A three-point robot base, two wheels and a castor, can rock onto a front corner when it is pushed on a wall. A skid under each front corner must catch it before the painted shell touches.

- Mounts under a 3 mm plate whose underside is 16 mm off the wall; one 4.5 mm hole per skid, reached from above.
- In normal driving it clears the wall by at least 3 mm.
- It may carry about 400 N for a moment and slide in any direction over concrete, tile joints and glass, wet or dry.
- It must not scratch glass or catch on a 1.5 mm step.
- Worn ones are replaced singly.
- 120 a year.

Sliding in every direction asks for a round part, and glass asks for a plastic that slides well. I turn it from acetal bar.

At 12 mm high it hangs 4 mm off the wall, so it touches only when the base rocks. The lower edge is rounded to 7 mm, which rides up over a step from any side. A flat of 8 mm diameter remains in the middle, but it doesn't carry the push. The glide stands some 56 mm outside the line from wheel to castor, so the base has leaned about 4° when it touches, and the 400 N rests on the rounded edge beside the flat. By Hertz's formulas, with a modulus of 2800 N/mm², they press on about 4.4 mm²: 90 N/mm² in the mean and 135 at the peak. Acetal, which yields at about 65 N/mm² in plain tension, begins to yield under such a spot at a peak of about 105. A full push therefore leaves a small lasting flat on the edge. That spreads the load, as 6 mm² bring the mean down to 65 N/mm², and the glide still slides and holds the shell off.

The 22 mm back gives it a broad seat on the plate. One M4 screw from above holds it in a blind thread, tapped 8.2 mm deep, so the screw's end stays at least 3.8 mm above the glide's lower face. The drill's point comes within 1.6 mm of that face, so a worn glide shows a hole before metal can touch the wall. A worn glide comes off with that one screw, once the robot is opened down to the plate.

The part in build123d (millimetres):

```python
"""Corner glide. z = 0 is its lower face, 4 mm off the wall; its back, at z = 12, lies against the plate.

Most of the values below belong to other parts of the robot, whose threads stand in the same table, TAPS.
"""

import math
from build123d import *

WELL_FOOT = (66, 160)
POCKET_SCREW_X = 36
HEAD_Y = -260
LOBE_Y = -203
RING_H = 7
LENS_RING, RANGE_RING = (HEAD_Y, 64, 48, 2.5, 56, 3, 90), (LOBE_Y, 46, 28, 0, 37, 2, 0)
CHASSIS_Z = 16
CHASSIS_T = 3
DECK = CHASSIS_Z + CHASSIS_T
RAIL_X = 68
RAIL_SCREWS_Y = (-76, -20, 40, 78, 104)
RAIL_SCREWS = [(s * RAIL_X, y) for y in RAIL_SCREWS_Y for s in (1, -1)]
ANCHOR_Y, ANCHOR_T, ANCHOR_H, ANCHOR_SCREW_OFF = 168, 10, 25, 7  # the bar that leads the rope's pull into both motor mounts
MAST_T = 3
MAST_HALF = 41
CARRIER_T = 3
CARRIER_HALF = 19.5
CARRIER_SCREWS = [(-215, 355), (-215, 379), (-215, 403)]
BAIL_PIVOT = (106, 37)
AXLE_Y = 130
WHEEL_D = 80
SHAFT_D = 8
MOUNT_H = 42
MOUNT_T = 8
MOUNT_SCREWS = (-44, 7)
AXLE_WAIST_D = 14.6
SET_SCREW_Z = 12.5
HUB_Z = 30
PILOT_L = 2
SWIVEL_BEARING = (8, 19, 6)
SWIVEL_Z = 23
SPACER_L = 8
HOUSING_SCREW_X = 26
HOUSING_SCREW_Y = 4
GLIDE_D = 22
GLIDE_H = 12
GLIDE_DOME = 7
SKIRT_HALF = 77
SKIRT_Y = (-79, 183)
CHAMBER_SCREW_IN = 22
CHAMBER_SCREWS_Y, CHAMBER_END_SCREW_X, CHAMBER_CORNER_SCREWS = (-10, 30, 70, 114), 22, ((50, -46), (53.5, 155))  # no span along the bead is over 45
CHAMBER_SCREWS = [(s * x, y) for s in (1, -1) for x, y in (
    *[(SKIRT_HALF - CHAMBER_SCREW_IN, y) for y in CHAMBER_SCREWS_Y], *CHAMBER_CORNER_SCREWS, (CHAMBER_END_SCREW_X, SKIRT_Y[0] + CHAMBER_SCREW_IN), (CHAMBER_END_SCREW_X, SKIRT_Y[1] - CHAMBER_SCREW_IN))]
GUIDES = [(s * 40, y) for y in (14, 82) for s in (1, -1)]
SPRINGS = [(s * x, y) for x, y in ((51.5, -29.5), (30, 154)) for s in (1, -1)]
MESH_SCREWS = [(48.5, -17), (-48.5, -17)]
PRESSURE_Y, PRESSURE_SCREWS = (36, 66), (-10, 10)
CRADLE_RIBS_Y = (28, 58)
CRADLE_LEG_X = 59
STANDOFF_L = 40
TRAY_Z = DECK + STANDOFF_L
TRAY_T = 2.5
BOARD_LIFT = 6
BOARD_AT = Location((71, -34, TRAY_Z + TRAY_T + BOARD_LIFT), 90)
BOARD_HOLES = [(x, y) for x in (-44, 44) for y in (-28, 28)]
COMPUTER_AT = Location((-70, -41.5, TRAY_Z + TRAY_T + BOARD_LIFT), 90)
COMPUTER_HOLES = [(x, y) for x in (-39, 19) for y in (-24.5, 24.5)]
MODULE_AT, MODULE_SCREWS = (112, 86), (-21, 21)  # the radio on the mast: (y, z), and y of its screws from there
UP = (Align.CENTER, Align.CENTER, Align.MIN)


def stud(place, d, low, high):
    """A cylinder along a plane's z, from low to high."""
    return Solid.make_cylinder(d / 2, high - low, place.offset(low))


def upright(x, y, z=0.0):
    return Plane((x, y, z))


def flank(side, y, z, x=0.0):
    """A plane whose z looks out of the left (1) or right (-1) flank."""
    return Plane((side * x, y, z), x_dir=(0, 1, 0), z_dir=(side, 0, 0))


def astern(x, z, y=0.0):
    """A plane whose z looks to the rear."""
    return Plane((x, y, z), x_dir=(1, 0, 0), z_dir=(0, 1, 0))


def hanging(x, y, z):
    """A plane whose z looks down."""
    return Plane((x, y, z), x_dir=(1, 0, 0), z_dir=(0, 0, -1))


def both(x, y):
    return [(x, y), (-x, y)]


def spots(place, points):
    """Where these points of a board lie on the tray."""
    return [(spot.X, spot.Y) for spot in ((place * Pos(point)).position for point in points)]


BOARD_SPOTS, COMPUTER_SPOTS = spots(BOARD_AT, BOARD_HOLES), spots(COMPUTER_AT, COMPUTER_HOLES)


def ring_screws(ring, turn=0):
    """Where an aperture ring's screws stand, from its axis."""
    *_, circle, count, first = ring
    return [(circle / 2 * math.cos(a), circle / 2 * math.sin(a)) for a in (math.radians(first + turn + 360 * k / count) for k in range(count))]


ANCHOR_TOP = (WHEEL_D + ANCHOR_H) / 2
POCKET_SCREWS = both(POCKET_SCREW_X, ANCHOR_Y + ANCHOR_T / 2)
PITCH = {2.5: 0.45, 3: 0.5, 4: 0.7, 5: 0.8, 6: 1, 8: 1.25}
RING_TAP = (3, 4.65, 5.4)
AXLE_END, MOUNT_TAIL, STEM_TOP = HUB_Z + PILOT_L, ANCHOR_Y - AXLE_Y, SWIVEL_Z + 2 * SWIVEL_BEARING[2] + SPACER_L - 0.2
CRADLE_FEET = both(CRADLE_LEG_X, sum(CRADLE_RIBS_Y) / 2)
PRESSURE_SPOTS = [(0, y + dy) for y in PRESSURE_Y for dy in PRESSURE_SCREWS]
TAPS = {
    "Chassis": [(upright(x, y, DECK), 3, CHASSIS_T, None) for x, y in CHAMBER_SCREWS + GUIDES + SPRINGS + MESH_SCREWS + RAIL_SCREWS + PRESSURE_SPOTS + CRADLE_FEET + both(*WELL_FOOT)],
    "Mast": [(flank(-1, MODULE_AT[0] + dy, MODULE_AT[1], MAST_HALF), 3, MAST_T, None) for dy in MODULE_SCREWS],
    "Head carrier": [(flank(s, y, z, CARRIER_HALF), 3, CARRIER_T, None) for s in (1, -1) for y, z in CARRIER_SCREWS],
    "Board tray": [(upright(x, y, TRAY_Z + TRAY_T), d, TRAY_T, None) for d, places in ((3, BOARD_SPOTS), (2.5, COMPUTER_SPOTS)) for x, y in places],
    "Motor mount": [(Plane((x, s * MOUNT_H / 2, MOUNT_T / 2), z_dir=(0, s, 0)), 4, 8.2, 9.4) for x in MOUNT_SCREWS for s in (1, -1)]
    + [(Plane((MOUNT_TAIL, s * ANCHOR_SCREW_OFF, MOUNT_T / 2), z_dir=(1, 0, 0)), 4, 11.2, 12.4) for s in (1, -1)],
    "Rope anchor": [(astern(0, BAIL_PIVOT[1], ANCHOR_Y + ANCHOR_T), 8, ANCHOR_T, None)] + [(upright(x, y, ANCHOR_TOP), 3, 8, 9) for x, y in POCKET_SCREWS],
    "Axle": [(upright(0, 0, AXLE_END), 6, 10, 16), (Plane((AXLE_WAIST_D / 2, 0, SET_SCREW_Z), z_dir=(1, 0, 0)), 5, (AXLE_WAIST_D - SHAFT_D) / 2 + 1, None)],
    "Castor housing": [(hanging(s * HOUSING_SCREW_X, HOUSING_SCREW_Y, 0), 3, 6.5, 8) for s in (1, -1)],
    "Castor fork": [(upright(0, 0, STEM_TOP), 4, 8.2, 9.4)],
    "Corner glide": [(upright(0, 0, GLIDE_H), 4, 8.2, 9.4)],
    "Lens ring": [(upright(x, y, RING_H), *RING_TAP) for x, y in ring_screws(LENS_RING)],
    "Rangefinder ring": [(upright(x, y, RING_H), *RING_TAP) for x, y in ring_screws(RANGE_RING)],
}


def drilled(place, d, depth):
    """A blind hole that ends in the drill's point."""
    return stud(place, d, -depth, 0) + Solid.make_cone(0, d / 2, 0.3 * d, place.offset(-depth - 0.3 * d))


def tapped(name):
    """What drill and tap take out of that piece."""
    return [stud(place, d, -length, 0) + drilled(place, d - PITCH[d], depth) if depth else stud(place, d, -length, 0) for place, d, length, depth in TAPS[name]]


with BuildPart() as glide:
    Cylinder(GLIDE_D / 2, GLIDE_H, align=UP)
    fillet(glide.edges().sort_by(Axis.Z)[0], GLIDE_DOME)
    add(tapped("Corner glide"), mode=Mode.SUBTRACT)

result = glide.part
```
